A 2 mm stainless faceplate, 1.35 kg, has to be carried by the plastic box behind it. One bracket sits at the box's top, one at its bottom, and both should be the same part.
- The box's top and bottom faces stand square to the faceplate. Each has two M4 threads, 156 mm apart, 27 mm behind the plate's rear face.
- The plate reaches 32 mm past the box at the top; nothing may show beyond it.
- No fastener may show on the plate's front.
- The top edge is held firmly. At the bottom the plate must be free to move 1 mm up or down, as the box grows and shrinks with heat.
- Outdoors, rain, -10 to +45 C.
- 8,000 a year.

Nothing may show in front, so the bracket is welded behind the plate and screwed to the box from above or below. That makes it an angle: an 18 mm flange on the plate and a 36 mm leg along the box.

It is stainless 304, 2 mm, the same metal and thickness as the plate, which suits spot welding and avoids a rust spot at the joint. It is laser cut with one bend at an inner radius of 2.

The holes lie 27 behind the plate, with 6 mm of metal left to the leg's edge. They are 6 mm across. At the top the head of an M4 screw clamps over that, with play to line up the plate. At the bottom the same hole clears a 5.5 shoulder screw, on which the leg slides. The shoulder is 5 long and the lower bracket is welded on so that its leg stands 1.5 off the box, which leaves the 2 mm leg 1.5 to move each way. One hole size thus serves both places. The bracket is 176 wide, so its welds spread along the plate.

The part in CadQuery (millimetres):

```python
"""Bracket."""

import cadquery as cq

DEPTH, SHEET = 127, 2
BRACKET_W, BRACKET_LEG, BRACKET_FLANGE, BRACKET_X, BRACKET_Z, BRACKET_HOLE = 176, 36, 18, 78, 98, 6
FRONT = DEPTH - SHEET


def folded(t, leg, flange, width):
    """An angle of sheet t thick, bent at an inner radius of t."""
    return (
        cq.Workplane("YZ")
        .polyline([(0, -leg), (0, 0), (flange, 0), (flange, -t), (t, -t), (t, -leg)])
        .close()
        .extrude(width / 2, both=True)
        .edges("|X and <Y and >Z")
        .fillet(2 * t)
        .edges(cq.selectors.NearestToPointSelector((0, t, -t)))
        .fillet(t)
    )


bracket = (
    folded(SHEET, BRACKET_LEG, BRACKET_FLANGE, BRACKET_W)
    .copyWorkplane(cq.Workplane("XZ"))
    .pushPoints([(x, BRACKET_Z - FRONT) for x in (BRACKET_X, -BRACKET_X)])
    .hole(BRACKET_HOLE)
)

result = bracket
```
